This cover closes the left side of a robot's elbow, where a 16 mm cable harness loops into the joint. It gets knocked, and must keep out dust and stand a short dip in water (IP67).

Datum: shoulder axis and the arm's middle plane; x forward, y left, z up the arm. The cast rim lies at y = 86. Its outline runs round R57 at (0, 420) and R55 at (-16, 245), joined by a full R1100 behind and a hollow R450 in front. A foam gasket, squeezed to 1.3 mm, lies on it.

M4 threads, x/z: 51/413, -2/471, -61/340, -65/252, -31/198, 30/227, 34/322.

The harness runs at y = 87 and reaches y = 95. Customers clamp their own leads outside with two M4 screws at -10/287 and -50/287. Yearly need: 1,000.

At this volume a mould pays, and a knocked cover should be cheap to replace, so I use PC-ABS V0 with a 2.5 mm wall, painted.

The shell rises from the rim to a shallow dome at y = 110, which clears the harness by about 6 mm even under the clamp bosses. Its sides lean inward all the way, so it leaves the mould along y. The outer edge has a 4 mm radius, and a scoop runs along the front.

Foam needs a set squeeze, and plastic creeps under a screw head. Each screw therefore bears on a metal sleeve 4 mm long in a Ø6 hole. The heads sit in notches that open outward, so they form no undercut. The two clamp points are blind bosses for M4 inserts, Ø5 and 7 mm deep; a through hole would leak. A rib 2.8 mm wide inside, beside one screw, takes the gate and keeps its mark off the sealing rim.

The model, in build123d:

```python
"""Left elbow cover."""

import functools
import math
from collections import namedtuple
from build123d import *

UPPER_ARM = 420
LEFT, RIGHT = 1, -1
DRAFT = math.tan(math.radians(1.2))  # the slope from which the notches and the gate's rib take their draft
COVER_WALL = 2.5
COVER_EDGE = 4
COVER_CORNER = COVER_WALL / 2
GATE_RIB, GATE_REACH = 2.8, 8.5  # a cover is gated on a rib this wide, this far inward of a screw and so clear of its gasket
GASKET_GAP = 1.3
LIMITER = {3: 4.5, 4: 6}  # the sleeves on which a cover's screws are drawn tight
ELBOW_R = 57
ELBOW_Y = 86
ELBOW = [(0, UPPER_ARM, ELBOW_R), 1100, (-16, 245, 55), -450]
ELBOW_CROWN = [(0, UPPER_ARM - 2, 43), 1100, (-16, 245, 44), -460]
ELBOW_DOME = (-15, 320, 110, 1500)
ELBOW_SCOOP = [(470, 275, 429, 91), (494, 226, 496, 111)]
ELBOW_SCREWS = [(51, 413, -8), (-2, 471, 92), (-61, 340, 175), (-65, 252, 178), (-31, 198, 252), (30, 227, -21), (34, 322, -6)]
ELBOW_INSERTS = [(-10, 287), (-50, 287)]
HEAD = {3: 5.5, 4: 7, 5: 8.5, 6: 10, 8: 13, 10: 16, 16: 24}
INSERT_D = 5
INSERT_L = 6


def polar(r, degrees):
    return r * math.cos(math.radians(degrees)), r * math.sin(math.radians(degrees))


def blended(rounds):
    """Puts a circle in the place of each bare radius: the one that touches both its neighbours."""
    circles = []
    for before, this, after in zip(rounds[-1:] + rounds, rounds, rounds[1:] + rounds[:1]):
        if not isinstance(this, tuple):
            a, b, span = abs(this - before[2]), abs(this - after[2]), math.dist(before[:2], after[:2])
            swing = math.copysign(math.acos((a * a + span * span - b * b) / (2 * a * span)), this)
            angle = math.atan2(after[1] - before[1], after[0] - before[0]) + swing
            this = (before[0] + a * math.cos(angle), before[1] + a * math.sin(angle), this)
        circles.append(this)
    return circles


def tangents(circles):
    """The outward normals where the outline meets and leaves each circle."""
    normals = []
    for (x0, z0, r0), (x1, z1, r1) in zip(circles, circles[1:] + circles[:1]):
        angle = math.atan2(z1 - z0, x1 - x0) - math.acos(round((r0 - r1) / math.hypot(x1 - x0, z1 - z0), 11))
        normals.append(Vector(math.cos(angle), 0, math.sin(angle)))
    return list(zip(normals[-1:] + normals, normals))


def outline(rounds, y, inset=0.0):
    """The side outline round these circles at y, moved inward by inset. Corners keep a radius of 1.5."""
    moved, circles = [], blended(rounds)
    for given, (x, z, r), (a, b) in zip(rounds, circles, tangents(circles)):
        radius = max(r - inset, 1.5) if r > 0 else r - inset
        shift = (a + b) * ((radius - r + inset) / (1 + a.dot(b))) if radius != r - inset else Vector()
        moved.append((x - shift.X, z - shift.Z, radius) if isinstance(given, tuple) else radius)
    circles, arcs, edges = blended(moved), [], []
    for (x, z, r), (a, b) in zip(circles, tangents(circles)):
        middle = (a + b).normalized() * math.copysign(1, r * (a.X * b.Z - a.Z * b.X))
        arcs.append([Vector(x, y, z) + way * r for way in (a, middle, b)])
    for arc, after in zip(arcs, arcs[1:] + arcs[:1]):
        edges.append(Edge.make_three_point_arc(*arc))
        if (after[0] - arc[2]).length > 0.01:
            edges.append(Edge.make_line(arc[2], after[0]))
    return Wire(edges)


def between(first, second, share):
    """An outline on the way from the first to the second."""
    return [tuple(u + (v - u) * share for u, v in zip(a, b)) if isinstance(a, tuple) else a + (b - a) * share for a, b in zip(first, second)]


def flat_face(rounds, inset=0.0):
    """The same outline, lying in the plane of x and y."""
    return Face(outline(rounds, 0, inset)).transform_shape(Plane.XZ.forward_transform)


def spun(profile, frame=Location()):
    """A profile (radius, z) turned about the frame's z."""
    return Solid.revolve(Face(Wire.make_polygon([(r, 0, z) for r, z in profile])), 360, Axis.Z).moved(frame)


def oblong(x0, x1, r, z):
    """The outline at z round two half circles, whose centres lie on x."""
    ends = [Edge.make_three_point_arc((x, -way * r, z), (x + way * r, 0, z), (x, way * r, z)) for x, way in ((x1, 1), (x0, -1))]
    return Wire([ends[0], Edge.make_line(ends[0] @ 1, ends[1] @ 0), ends[1], Edge.make_line(ends[1] @ 1, ends[0] @ 0)])


def facing(way, x=0.0, y=0.0, z=0.0):
    """A frame at this point whose z looks along way."""
    x_dir = {"+X": (0, 1, 0), "-X": (0, -1, 0)}.get(way, (1, 0, 0))
    z_dir = [(way[1] == axis) * (1 if way[0] == "+" else -1) for axis in "XYZ"]
    return Plane((x, y, z), x_dir=x_dir, z_dir=z_dir).location


def aside(side, x, y, z):
    """A frame on the left or right, y from the middle, that looks outward."""
    return facing("+Y" if side == LEFT else "-Y", x, side * y, z)


Screws = namedtuple("Screws", "size length grip seats")


def on_side(side, points, y):
    return [aside(side, x, y, z) for x, z, *_ in points]


def cover_screws(points, seat, size):
    grip = {4: 4, 3: 3.3}[size]
    return Screws(size, {4: 12, 3: 8}[size], grip, on_side(LEFT, points, seat + grip) + on_side(RIGHT, points, seat + grip))


ELBOW_COVER_SCREWS = cover_screws(ELBOW_SCREWS, ELBOW_Y, 4)


def domed(rim, crown, seat, dome, scoop, wall, blend=0):
    """A bevelled, domed cover with a scoop along its front, on the seat at y; blend rounds the scoop's edges."""
    x, z, top, radius = dome
    y0, y1 = seat + GASKET_GAP, top + 0.8
    with BuildPart() as body:
        add(Solid.make_loft([outline(between(rim, crown, share), y - 0.2 * bool(wall), wall * lean)
                             for y, share, lean in ((y0, 0, 1), ((y0 + y1) / 2, 0.35, 1.2), (y1, 1, 1.5))]))
        add(Solid.make_sphere(radius - wall, Plane((x, top - radius, z))), mode=Mode.INTERSECT)
        fillet(faces().filter_by(GeomType.SPHERE).edges(), COVER_EDGE - wall)
        add(Solid.make_loft([Wire.make_circle(r + wall / 4, Plane((cx, y - wall, cz), x_dir=(1, 0, 0), z_dir=(0, 1, 0))) for cx, cz, r, y in scoop],
                            ruled=True), mode=Mode.SUBTRACT)
        if blend:
            fillet(edges(Select.NEW), blend)
    return body.part


@functools.cache
def elbow_cover_body(wall=0):
    return domed(ELBOW, ELBOW_CROWN, ELBOW_Y, ELBOW_DOME, ELBOW_SCOOP, wall, COVER_CORNER * bool(wall))


def notch(seat, angle, radius, z0, z1=70):
    """A groove that runs outward from a screw, and widens away from the seat."""
    rounds = [(0, 0, radius), (*polar(22, angle), radius + 1)]
    return Solid.make_loft([flat_face(rounds, -1.5 * DRAFT * z).outer_wire().moved(seat * Pos(0, 0, z)) for z in (z0, z1)], ruled=True)


def gate_beside(screws, places, k, turn=0):
    """The foot of the gate's rib, on the rim's plane inward of this screw; x looks at the screw."""
    return screws.seats[k] * Rot(0, 0, turn - places[k][2]) * Pos(-GATE_REACH, 0, GASKET_GAP - screws.grip)


ELBOW_GATE = gate_beside(ELBOW_COVER_SCREWS, ELBOW_SCREWS, 6)


def gate_rib(gate):
    return Solid.make_loft([oblong(0, GATE_REACH, (GATE_RIB + DRAFT * z) / 2, z) for z in (-1, 70)], ruled=True).moved(gate)


def cover(body, screws, angles, inserts=(), sleeves=(), gate=None):
    """A shell with a sunk seat for each screw, a boss for each insert, sleeves (wall, lip, bore) that pass through it, and a rib for its gate."""
    radius, hole, seats = HEAD[screws.size] / 2 + 0.9, LIMITER[screws.size] / 2, list(zip(screws.seats, angles))
    bosses = [spun([(0, -INSERT_L - 2.6), (4, -INSERT_L - 2.6), (4.3, -1), (0, -1)], at) for at in inserts]
    with BuildPart() as room:
        add(body(COVER_WALL))
        for solid in [notch(seat, angle, radius + 2.2, -screws.grip - 1) for seat, angle in seats] + bosses:
            add(solid, mode=Mode.SUBTRACT)
        for outer, *_ in sleeves:
            add(outer, mode=Mode.SUBTRACT)
            fillet(edges(Select.NEW).sort_by(Axis.Y)[-1], COVER_CORNER)
        if gate:
            add(gate_rib(gate), mode=Mode.SUBTRACT)
    with BuildPart() as shell:
        add(body())
        for at in inserts:
            add(spun([(0, -2), (5.5, -2), (4.2, 0), (0, 0)], at))
        add(room.part, mode=Mode.SUBTRACT)
        for _, lip, _ in sleeves:
            add(lip)
        for seat, angle in seats:
            add(notch(seat, angle, radius, 0), mode=Mode.SUBTRACT)
        add([spun([(0, -6), (hole, -6), (hole, 1), (0, 1)], seat) for seat, _ in seats] + [bore for *_, bore in sleeves], mode=Mode.SUBTRACT)
        for at in inserts:
            add(spun([(0, -INSERT_L - 1), (INSERT_D / 2, -INSERT_L - 1), (INSERT_D / 2, 1), (0, 1)], at), mode=Mode.SUBTRACT)
    return shell.part


def on_dome(points, dome, side=LEFT):
    x0, z0, top, radius = dome
    return [aside(side, x, round(top + 0.7 - ((x - x0) ** 2 + (z - z0) ** 2) / (2 * radius), 1), z) for x, z in points]


@functools.cache
def left_elbow_cover():
    return cover(elbow_cover_body, ELBOW_COVER_SCREWS, [-angle for *_, angle in ELBOW_SCREWS], on_dome(ELBOW_INSERTS, ELBOW_DOME), gate=ELBOW_GATE)


side = LEFT
shape = left_elbow_cover()
side = side

with BuildPart() as piece:
    add(shape)
    if side == RIGHT:
        mirror(about=Plane.XZ, mode=Mode.REPLACE)

result = piece.part
```
